A slow hydraulic motor needs its output shaft, which a leaning link turns from inside. Positions in mm, forward from the mounting face.

- Hub: ANSI B92.1 spline, 14 teeth, 12/24 pitch, 31.75 diameter; tip at +57; 5/8-18 bolt entering 24.
- Seals and a needle bearing run on 35 diameter, from +2.5 to -42.
- Front thrust bearing, 40 x 60: rear face at -51.5.
- Needle bearing, 60 bore, from -88.5 to -108.5. The shaft enters through it from the rear.
- Rear thrust bearing 44.5 x 63.4 x 2, against a plate at -112, with 0.4 end play.
- Link: 12 teeth, module 2.5, 25°, barrelled from 3.6 thick in the middle to 2.6 at the ends, 34.5 over the tips, 12 wide, centred at -71; front end at -58.7; lean 3.45°.
- Oil (57 L/min) passes from round the shaft, ahead of -88, to the link.
- Loads: 223 N·m, 6 kN sideways at +45, 14.9 kN forward, 4.45 kN rearward.
- 10,000 a year.

Needles run directly on this shaft and both splines wear, so it is forged in 20MnCr5, case-hardened and ground. The tip's thread is plugged during hardening to stay soft.

A 27 mm neck behind the outer spline gives the hob room to run out. Its rear end is highly loaded: 6 kN × 34.5 mm gives 107 MPa in bending, and the rearward push adds 8 MPa. With 58 MPa of torsion that makes about 152 MPa combined.

The rear third is a hollow barrel. Its 36.5 mm bore lets the link's 34.5 mm head pass to a blind internal spline 14 mm long. The tooth spaces are 3.9 mm wide, which leaves 0.3 mm for the lean of the barrelled teeth. A 6 mm groove beyond the spline takes the chips. Four 8 mm side holes pass the oil at 4.7 m/s.

A 59.6 mm collar backs the front thrust bearing and still slides through the 60 mm bearing. Short hubs, 39.95 and 44.3 mm in diameter, centre the two thrust bearings.

The model, in CadQuery:

```python
"""Output shaft."""

from math import acos, cos, degrees, hypot, radians, sin, tan
import cadquery as cq

REAR_Z = -112
JOURNAL_D, REAR_JOURNAL_D = 35, 60
THRUST_WASHER = (40.25, 59.8, 1)
THRUST_BEARING = (40.1, 59.8, 6)
THRUST_Z = -43.5
INNER_BEARING_Z = REAR_Z + 23.5
OUT_SPLINE = (14, 25.4 / 12, 30)  # teeth, module, pressure angle
OUT_D, OUT_ROOT_D, OUT_TOOTH, ROOT_FILLET = 31.75, 26.4, 3.25, 0.5
TIP_Z, SPLINE_Z, RAMP_Z, RUNOUT_Z, SHOULDER_Z, JOURNAL_Z = 57, 32.5, 27.5, 26.5, 10.5, 7.5
SHAFT_NECK_D, SHOULDER_D = 27, 32.5
CENTRE_D = 17.5
BARREL_D, BARREL_Z, SHAFT_REAR_Z = 56, THRUST_Z - 2 * THRUST_WASHER[2] - THRUST_BEARING[2], REAR_Z + 2.4
THRUST_COLLAR_D, THRUST_COLLAR_W = 59.6, 3.5  # backs the whole roller track, and passes through the inner bearing
HUB_D, HUB_Z, HUB_FILLET = 39.95, BARREL_Z + 6.8, 0.3  # centres the thrust cage and the washer that turns
SPIGOT_D, SPIGOT_H = 44.3, 1.6
SHAFT_BORE_D, SOCKET_Z, CHIP_GROOVE_Z, CHIP_GROOVE_W, FLOOR_Z = 36.5, -79, -65, 6, -58
SIDE_HOLE_D, SIDE_HOLE_Z, SIDE_HOLES = 8, -84, 4
TIP_THREAD = 15.88
TIP_TAP_DEPTH = 26.5
TIP_DRILL = 14.5
TIP_DRILL_DEPTH = 31
LINK_SPLINE = (12, 2.5, 25)
SOCKET_MINOR_D, SOCKET_MAJOR_D, SOCKET_SPACE = 28, 35.6, 3.9
SHAFT_FRONT = [(OUT_D / 2 - 1.2, TIP_Z), (OUT_D / 2, TIP_Z - 1.2), (OUT_D / 2, SPLINE_Z), (SHAFT_NECK_D / 2, RAMP_Z),
               (SHAFT_NECK_D / 2, SHOULDER_Z, 1.5), (SHOULDER_D / 2, SHOULDER_Z), (SHOULDER_D / 2, JOURNAL_Z + 2.2),
               (JOURNAL_D / 2, JOURNAL_Z), (JOURNAL_D / 2, HUB_Z + 2.5), (JOURNAL_D / 2 - 0.4, HUB_Z + 1.2), (JOURNAL_D / 2 - 0.4, HUB_Z, 0.8)]
SHAFT_COLLAR = [(HUB_D / 2 - 0.6, HUB_Z), (HUB_D / 2, HUB_Z - 0.6), (HUB_D / 2, BARREL_Z, HUB_FILLET), (THRUST_COLLAR_D / 2 - 0.3, BARREL_Z),
                (THRUST_COLLAR_D / 2, BARREL_Z - 0.8), (THRUST_COLLAR_D / 2, BARREL_Z - THRUST_COLLAR_W), (BARREL_D / 2, BARREL_Z - THRUST_COLLAR_W - 3)]
SHAFT_REAR = [(SPIGOT_D / 2, SHAFT_REAR_Z - SPIGOT_H), (SPIGOT_D / 2, SHAFT_REAR_Z, ROOT_FILLET), (REAR_JOURNAL_D / 2 - 0.5, SHAFT_REAR_Z),
              (REAR_JOURNAL_D / 2, SHAFT_REAR_Z + 0.5), (REAR_JOURNAL_D / 2, INNER_BEARING_Z - 1.5),
              (REAR_JOURNAL_D / 2 - 0.5, INNER_BEARING_Z - 0.5), (BARREL_D / 2, INNER_BEARING_Z - 0.5, 0.8)]
SHAFT_BORE = [(SHAFT_BORE_D / 2 + 1, SHAFT_REAR_Z - SPIGOT_H), (SHAFT_BORE_D / 2, SHAFT_REAR_Z - SPIGOT_H + 1),
              (SHAFT_BORE_D / 2, SOCKET_Z), (SOCKET_MINOR_D / 2, SOCKET_Z + 2), (SOCKET_MINOR_D / 2, FLOOR_Z, 0.8)]


def polar(radius, angle):
    return radius * cos(radians(angle)), radius * sin(radians(angle))


def revolved(*corners):
    """A solid about Z from corners (radius, z) or (radius, z, fillet)."""
    points = [c[:2] for c in corners]
    half = cq.Sketch().polygon(points + points[:1])
    for r, z, radius in (c for c in corners if len(c) == 3):
        half = half.reset().vertices(cq.selectors.NearestToPointSelector((r, z, 0))).fillet(radius)
    return cq.Workplane("XZ").placeSketch(half.reset()).revolve(360, (0, 0, 0), (0, 1, 0))


def spline_section(teeth, module, pressure_angle, tooth, root_d, tip_d, root_fillet=0):
    """An involute spline whose teeth are that thick on the pitch circle."""
    pitch_r = module * teeth / 2
    base_r = pitch_r * cos(radians(pressure_angle))
    root_r, tip_r = root_d / 2, tip_d / 2

    def involute(r):
        angle = acos(base_r / r)
        return tan(angle) - angle

    root, pitch, tip = (degrees(tooth / 2 / pitch_r + involute(pitch_r) - involute(r)) for r in (root_r, pitch_r, tip_r))
    step = 360 / teeth
    outline = cq.Workplane("XY").moveTo(*polar(root_r, step / 2 - root))
    for i in range(teeth):
        mid = (i + 0.5) * step
        outline = (
            outline
            .threePointArc(polar(pitch_r, mid - pitch), polar(tip_r, mid - tip))
            .threePointArc(polar(tip_r, mid), polar(tip_r, mid + tip))
            .threePointArc(polar(pitch_r, mid + pitch), polar(root_r, mid + root))
            .threePointArc(polar(root_r, mid + step / 2), polar(root_r, mid + step - root))
        )
    wire = outline.close().val()
    if root_fillet:
        face = cq.Face.makeFromWires(wire)
        roots = [v for v in face.Vertices() if hypot(v.X, v.Y) < pitch_r]
        wire = face.fillet2D(root_fillet, roots).outerWire()
    return cq.Sketch().face(wire)


shaft = revolved((0, TIP_Z), *SHAFT_FRONT, *SHAFT_COLLAR, *SHAFT_REAR[::-1], *SHAFT_BORE, (0, FLOOR_Z))

spline = (
    cq.Workplane("XY", origin=(0, 0, RUNOUT_Z))
    .placeSketch(spline_section(*OUT_SPLINE, OUT_TOOTH, OUT_ROOT_D, OUT_D + 0.5, ROOT_FILLET))
    .extrude(TIP_Z)
)
shaft = shaft.cut(cq.Workplane("XY", origin=(0, 0, RUNOUT_Z)).circle(OUT_D).extrude(TIP_Z).cut(spline))

# a tapped hole with a 140 degree point and a 60 degree centre at its mouth
tip_hole = revolved(
    (0, 0),
    (CENTRE_D / 2, 0),
    (TIP_THREAD / 2, -(CENTRE_D - TIP_THREAD) / 2 / tan(radians(30))),
    (TIP_THREAD / 2, -TIP_TAP_DEPTH),
    (TIP_DRILL / 2, -TIP_TAP_DEPTH),
    (TIP_DRILL / 2, -TIP_DRILL_DEPTH),
    (0, -TIP_DRILL_DEPTH - TIP_DRILL / 2 * tan(radians(20))),
)
shaft = shaft.cut(tip_hole.translate((0, 0, TIP_Z)))

low, high = ((SHAFT_BORE_D / 2, z, ROOT_FILLET) for z in (CHIP_GROOVE_Z, CHIP_GROOVE_Z + CHIP_GROOVE_W))
shaft = shaft.cut(revolved((0, low[1]), low, high, (0, high[1])))

socket = (
    cq.Workplane("XY", origin=(0, 0, SOCKET_Z))
    .placeSketch(spline_section(*LINK_SPLINE, SOCKET_SPACE, SOCKET_MINOR_D, SOCKET_MAJOR_D))
    .extrude(CHIP_GROOVE_Z - SOCKET_Z)
)
shaft = shaft.cut(socket)

side_hole = cq.Workplane("YZ", origin=(0, 0, SIDE_HOLE_Z)).circle(SIDE_HOLE_D / 2).extrude(BARREL_D)
for i in range(SIDE_HOLES):
    shaft = shaft.cut(side_hole.rotate((0, 0, 0), (0, 0, 1), i * 360 / SIDE_HOLES))

result = shaft
```
